The swinging head of a lapping machine is clothed in 2 mm sheet steel walls, which need a top. A motor inside breathes through it.

Datum: x and y from the spindle axis, z from the walls' upper edge, in mm.
1. The walls' outer faces pass through (-200, 360), (-255, 305), (-255, -305), (-200, -360), (358, -360), (715, 105), (715, 215), (670, 295), (595, 340) and (450, 360). The part is joined to them for good.
2. An air cylinder, 142 square on the spindle axis, ends at z -3.
3. The motor's fan cowl, 262 across, is centred at (267, -194) and ends at z -8. The fan draws its air from above.
4. The hall air carries some coolant mist. Nothing is stood on the part.
5. Forty a year.

With only 3 mm above the cylinder there is no room for a rib across the middle, and the walls hold the edge. The roof is therefore a flat sheet without folds, lying on the walls. Welding to them stiffens its edge.

It is 2 mm DC01, the same thickness as the walls, so the welds join equal sheets. The outline follows the walls' outer faces, with 4 mm radii at the corners so that no sharp point is left at head height.

Over the fan I cut eleven slots, 180 x 8 mm at a pitch of 18 mm. They open about 15,700 mm² and leave 10 mm webs between them. The laser cuts outline and slots in one setting. Powder coating follows welding.

The slots face up, so water dripped on the head can reach the motor's cowl. I accept that, because the air has to come from above.

The part in CadQuery (millimetres):

```python
"""Head roof. Here z 0 is its upper face, 2 above the walls' upper edge."""

import math
import cadquery as cq


def polar(r, angle, centre=(0, 0)):
    return centre[0] + r * math.cos(math.radians(angle)), centre[1] + r * math.sin(math.radians(angle))


SHEET = 2
BELT_CENTRES = 330
BELT_ANGLE = -36
DRIVE_SPOT = polar(BELT_CENTRES, BELT_ANGLE)
HEAD_FRONT = -255
HEAD_Y = 360
HEAD_CHAMFER = 55
HEAD_SEAM = HEAD_FRONT + HEAD_CHAMFER
COWL_PLAN = [(HEAD_SEAM, HEAD_Y), (HEAD_FRONT, HEAD_Y - HEAD_CHAMFER), (HEAD_FRONT, HEAD_CHAMFER - HEAD_Y), (HEAD_SEAM, -HEAD_Y)]
TAIL_PLAN = [(358, -HEAD_Y), (715, 105), (715, 215), (670, 295), (595, 340), (450, HEAD_Y)]

roof = (
    cq.Workplane("XY", origin=(0, 0, -SHEET))
    .polyline(COWL_PLAN + TAIL_PLAN)
    .close()
    .extrude(SHEET)
    .edges("|Z")
    .fillet(2 * SHEET)
)

# The motor's fan draws through these slots
slots = (
    cq.Workplane("XY", origin=(*DRIVE_SPOT, -SHEET))
    .rarray(1, 18, 1, 11)
    .slot2D(180, 8)
    .extrude(SHEET)
)

result = roof.cut(slots)
```
